Behind the passing carriage of a rodless air cylinder, the belt that seals the slot has to be pushed back into its seat before the piston seal reaches it. This part does that, one on each of two pistons, 1,600 a year. It sits in a channel in the piston, 18.4 mm wide, whose floor starts 6.8 mm from the bore's axis at the piston's shoulder and climbs outward at 12.3°. The floor has a round-ended pocket, 55 × 8 mm and 1.4 mm deep, centred 32.5 mm up the slope. The belt's inner face is hollow, with the bore's 20 mm radius; its delicate lips begin 5.6 mm either side of centre and must not be rubbed. It should be home about 54 mm beyond the shoulder, with the seal at 70 mm, and its middle line, 22 mm from the axis when seated, may bend to a 50 mm radius. It is greased and slides at up to 1.5 m/s.

Only the belt's body may be touched, so the guide is a narrow shoe, 8.1 mm wide, which stays 1.5 mm clear of each lip. Its back is crowned to an 18 mm radius. That is tighter than the belt's 20 mm hollow, so contact stays in the middle.

Along its length the ridge stands 2.3 mm above the channel's floor, then turns level over a 48 mm radius, which suits the belt's 50 mm bend. It levels out 0.1 mm inside the bore's surface, so it pushes the belt home without squeezing it against the tube. The shoe ends before the seal.

Acetal slides well on a greased belt, and moulding makes the double curve cheaply at 1,600 a year. The base is 0.1 mm larger than the pocket and presses in. A chamfer underneath starts it, and the upper edges are rounded where the belt passes.

The model, in FreeCAD:

```python
"""Belt guide. A crowned shoe on the floor of the piston's channel. It bears on the belt's body, between the lips, and pushes it home ahead of the seal.

The shoe's origin lies on the channel's floor at the piston's shoulder, with x up the slope and z out of the floor.
BELT_KNEES and SEAL_X are measured along the bore from the carriage's middle, 35 mm before the shoulder.
"""

import math
import FreeCAD as App
import Part
from FreeCAD import Vector

BORE = 40
LEAD_IN = 0.3  # chamfer under the base
RESIN_PRESS = 0.1  # a resin bearing is this much larger than its pocket
YOKE_L = 70
TUNNEL_W = 9.2
SEAL_X = 105
BELT_PATH_U = 22
BELT_DIP = 10.5
BELT_KNEES = (36, 84)
BELT_R = 50
RAMP_ANGLE = math.degrees(math.atan(BELT_DIP / (BELT_KNEES[1] - BELT_KNEES[0])))
RAMP_U, RAMP_W = 6.8, TUNNEL_W  # the piston's belt channel at its shoulder; the belt's lips pass 0.4 or more above it
SHOE_X, SHOE_POCKET, SHOE_SINK, SHOE_CROWN, SHOE_PLAY = 32.5, (55, 8), 1.4, 18, 0.1  # the belt guide, along the channel's floor
RAMP = App.Placement(Vector(YOKE_L / 2, -RAMP_U, 0), App.Rotation(Vector(0, 0, 1), -RAMP_ANGLE) * App.Rotation(Vector(1, 0, 0), 90))  # the floor of the belt channel

knee = RAMP.inverse().multVec(Vector(BELT_KNEES[1], SHOE_PLAY - BORE / 2, 0))
level = RAMP.inverse().multVec(Vector(SEAL_X, SHOE_PLAY - BORE / 2, 0))

# the ridge, rounded at the knee
radius = BELT_R - BELT_PATH_U + BORE / 2
half_bend = math.radians(RAMP_ANGLE / 2)
tangent = radius * math.tan(half_bend)
bend_start = knee - Vector(tangent, 0, 0)
bend_middle = bend_start + Vector(radius * math.sin(half_bend), 0, radius * (math.cos(half_bend) - 1))
bend_end = knee + (level - knee).normalize() * tangent
ridge = Part.Wire([
    Part.LineSegment(Vector(0, 0, knee.z), bend_start).toShape(),
    Part.Arc(bend_start, bend_middle, bend_end).toShape(),
    Part.LineSegment(bend_end, level).toShape(),
])

# the crowned section, swept along the ridge
shoulder_z = knee.z - SHOE_CROWN + math.sqrt(SHOE_CROWN**2 - RAMP_W**2)
bottom_z = knee.z - SHOE_CROWN / 2
left, right = Vector(0, -RAMP_W, shoulder_z), Vector(0, RAMP_W, shoulder_z)
section = Part.Wire([
    Part.Arc(left, Vector(0, 0, knee.z), right).toShape(),
    *Part.makePolygon([right, Vector(0, RAMP_W, bottom_z), Vector(0, -RAMP_W, bottom_z), left]).Edges,
])
crown = ridge.makePipeShell([section], True, False)

# the slot-shaped outline
length, width = [size + RESIN_PRESS for size in SHOE_POCKET]
r = width / 2
x1, x2 = SHOE_X - length / 2 + r, SHOE_X + length / 2 - r
outline = Part.Wire([
    Part.LineSegment(Vector(x1, -r, -SHOE_SINK), Vector(x2, -r, -SHOE_SINK)).toShape(),
    Part.Arc(Vector(x2, -r, -SHOE_SINK), Vector(x2 + r, 0, -SHOE_SINK), Vector(x2, r, -SHOE_SINK)).toShape(),
    Part.LineSegment(Vector(x2, r, -SHOE_SINK), Vector(x1, r, -SHOE_SINK)).toShape(),
    Part.Arc(Vector(x1, r, -SHOE_SINK), Vector(x1 - r, 0, -SHOE_SINK), Vector(x1, -r, -SHOE_SINK)).toShape(),
])
shoe = Part.Face(outline).extrude(Vector(0, 0, SHOE_CROWN)).common(crown)

# the walls reach down to the base, the crown's faces do not
walls = [f for f in shoe.Faces if f.BoundBox.ZMin < LEAD_IN - SHOE_SINK]
shoe = shoe.makeFillet(0.5, [e for f in walls for e in f.Edges if e.BoundBox.ZMin > LEAD_IN - SHOE_SINK])
shoe = shoe.makeChamfer(LEAD_IN, [e for e in shoe.Edges if e.BoundBox.ZMax < LEAD_IN - SHOE_SINK])

result = shoe
Part.show(result)
```
